On a tracked base, pairs of wheels hang on rockers that swing about 10 degrees each way. We need the pivot.

- The frame holds two flanged bushes of sintered bronze on one axis: bore 20, each 10 long, outer flange faces 104 apart.
- A rocker plate 6 thick lies outside each bush, with a hole of 16, chamfered by 0.5 on the plate's inner face to clear the corner of a turned shoulder. The two plates must swing as one with the pivot.
- Between flanges and plates, 0.5 to 1.5 of total end play must remain, whatever the screws' tightness, because the frame is folded and painted.
- The plates come off outward with hand tools, and little may stick out beyond them.
- Shock load: 4.1 kN, shared by the two bushes.
- Mud and water; greasing can't be relied on.
- 600 a year.

The end play has to come from the pin itself, not from how hard someone tightens it. So the pin has a shoulder at each end, 105 apart against the bushes' 104, and the plates are clamped on those shoulders. That leaves 1 mm.

The journal is 19.95 in the 20 bushes. Strength doesn't decide here: 2,060 N × 8.25 mm on the 730 mm³ that the hole in the end leaves is only 23 MPa. The bush pressure is 2,060 / (20 × 10) = 10 MPa, which suits slow swinging in bronze.

Each end has a spigot of 15.96 for the plate's hole, 5.5 long. It stays 0.5 below the plate's outer face, so the screw's washer grips the plate. An M10 thread 20 deep in each end takes a low-headed screw.

C45 is turned with both journals in one set-up, which keeps them in line, and then black zinc-plated.

The part in CadQuery (millimetres):

```python
"""Rocker pin."""

import cadquery as cq

ROCKER_X, PLATE_T = 52.5, 6  # inner face of the rocker plates: 1 of end play outlasts the channel's bends and the paint
PIN_D, PIN_SPIGOT, PIN_M, PIN_TAP = 19.95, 15.96, 10, 20


def turned(points):
    """Revolves a half section (radius, z) about z."""
    return cq.Workplane("XZ").polyline(points).close().revolve(360, (0, 0), (0, 1))


PIN_HALF = ROCKER_X + PLATE_T - 0.5


def pin_side():
    r, spigot = PIN_D / 2, PIN_SPIGOT / 2
    return [(r, ROCKER_X - 0.5), (r - 0.5, ROCKER_X), (spigot, ROCKER_X), (spigot, PIN_HALF - 0.5), (spigot - 0.5, PIN_HALF)]


def tapped_end(m, core, depth, end):
    """Half section of a tapped hole in the end at z = end, from its mouth to the drill's point."""
    floor = end - depth - 5
    return [(m / 2, end), (m / 2, end - depth), (core / 2, end - depth), (core / 2, floor), (0, floor - 0.3 * core)]


side = pin_side() + tapped_end(PIN_M, 8.5, PIN_TAP, PIN_HALF)
pin = turned(side + [(r, -z) for r, z in reversed(side)])

result = pin
```
